A trip switch sits on the side of a live welding torch, under spatter and dust. Please design its cover, which also holds the signal connector. The origin is the middle of its rim; X runs forward, Z up, and depths are measured outward from the rim.

- It rests on a 60 × 30 mm insulating sheet.
- Two M3 screws at X = ±24.5 pass through insulating bushes: cup Ø7.2 × 4.5 mm, shank Ø4.6, 9.8 mm long overall.
- Switch: X 3.7 to 13.9, Z −11.4 to 8.4, with screw heads up to 8.4 mm out.
- A Ø7 dog at X = −1, Z = 0.8 stands 7 mm out and moves 5 mm toward −X.
- The connector screws in from below, M5 × 0.5, at X = 20.5, 4.5 mm out from the rim.

No metal of the cover may touch the live body or the screws. 300 a year.

Spatter rules out a thin plastic lid, and 300 a year doesn't pay for a die. I mill the cover from 6061 flat bar, 60 × 30 × 10 mm.

The pocket is 8.8 mm deep, which clears the switch's screw heads by 0.4 mm and leaves a 1.2 mm roof. Three walls are 1.5 mm thick. The lower one is 3 mm, to give the connector six turns of its 0.5 mm thread, and it still clears the switch by 0.6 mm.

At each end a boss 9.4 mm wide stands the full height, so the screws press on solid metal. Each is counterbored 7.3 mm wide and 4.5 mm deep for the bush's cup, with a 4.7 mm hole for its shank, so the screw never meets the cover. About 1 mm of metal is left round the cup. The pocket's end corners have 2.2 mm radii, which a 4 mm cutter can follow.

The model, in FreeCAD:

```python
"""Switch cover."""

import FreeCAD as App
import Part
from FreeCAD import Vector

COVER_L = 60
COVER_W = 30
COVER_H = 10
COVER_SCREW_DX = 49
COVER_WALL, COVER_LOW_WALL, COVER_ROOF, COVER_BOSS_W, COVER_CORNER = 1.5, 3, 1.2, 9.4, 2.2
BUSH_D = 7.2
BUSH_CUP_H = 4.5
BUSH_SHANK_D = 4.6
BUSH_PLAY = 0.1
RECEPTACLE_X = 20.5
RECEPTACLE_Y = 4.5

X, Y, Z = Vector(1, 0, 0), Vector(0, 1, 0), Vector(0, 0, 1)
COVER_SCREWS = [X * (side * COVER_SCREW_DX / 2) for side in (-1, 1)]


def cover_pocket():
    depth = COVER_H - COVER_ROOF
    pocket = Part.makeBox(
        COVER_L - 2 * COVER_WALL,
        depth,
        COVER_W - COVER_WALL - COVER_LOW_WALL,
        Vector(-COVER_L / 2 + COVER_WALL, -depth, -COVER_W / 2 + COVER_LOW_WALL),
    )
    r = COVER_BOSS_W / 2
    for side, at in zip((-1, 1), COVER_SCREWS):
        low, high = at - Z * r, at + Z * r
        end = X * (side * COVER_L / 2)
        arc = Part.Arc(low, at - X * (side * r), high).toShape()
        sides = Part.makePolygon([high, end + Z * r, end - Z * r, low])
        boss = Part.Face(Part.Wire([arc] + sides.Edges)).extrude(Y * -depth)
        pocket = pocket.cut(boss)
    corners = [
        e for e in pocket.Edges
        if abs(e.CenterOfMass.y + depth / 2) < 0.01
        and abs(e.CenterOfMass.x) > COVER_SCREW_DX / 2 + 1
    ]
    return pocket.makeFillet(COVER_CORNER, corners)


part = Part.makeBox(COVER_L, COVER_H, COVER_W, Vector(-COVER_L / 2, -COVER_H, -COVER_W / 2))
part = part.cut(cover_pocket())
for at in COVER_SCREWS:
    seat = at - Y * COVER_H
    part = part.cut(Part.makeCylinder((BUSH_SHANK_D + BUSH_PLAY) / 2, COVER_H, seat, Y))
    part = part.cut(Part.makeCylinder((BUSH_D + BUSH_PLAY) / 2, BUSH_CUP_H, seat, Y))
# M5 x 0.5 sensor connector, IEC 61076-2-105
part = part.cut(
    Part.makeCylinder(5 / 2, COVER_LOW_WALL, Vector(RECEPTACLE_X, -RECEPTACLE_Y, -COVER_W / 2), Z)
)

result = part.removeSplitter()
Part.show(result)
```
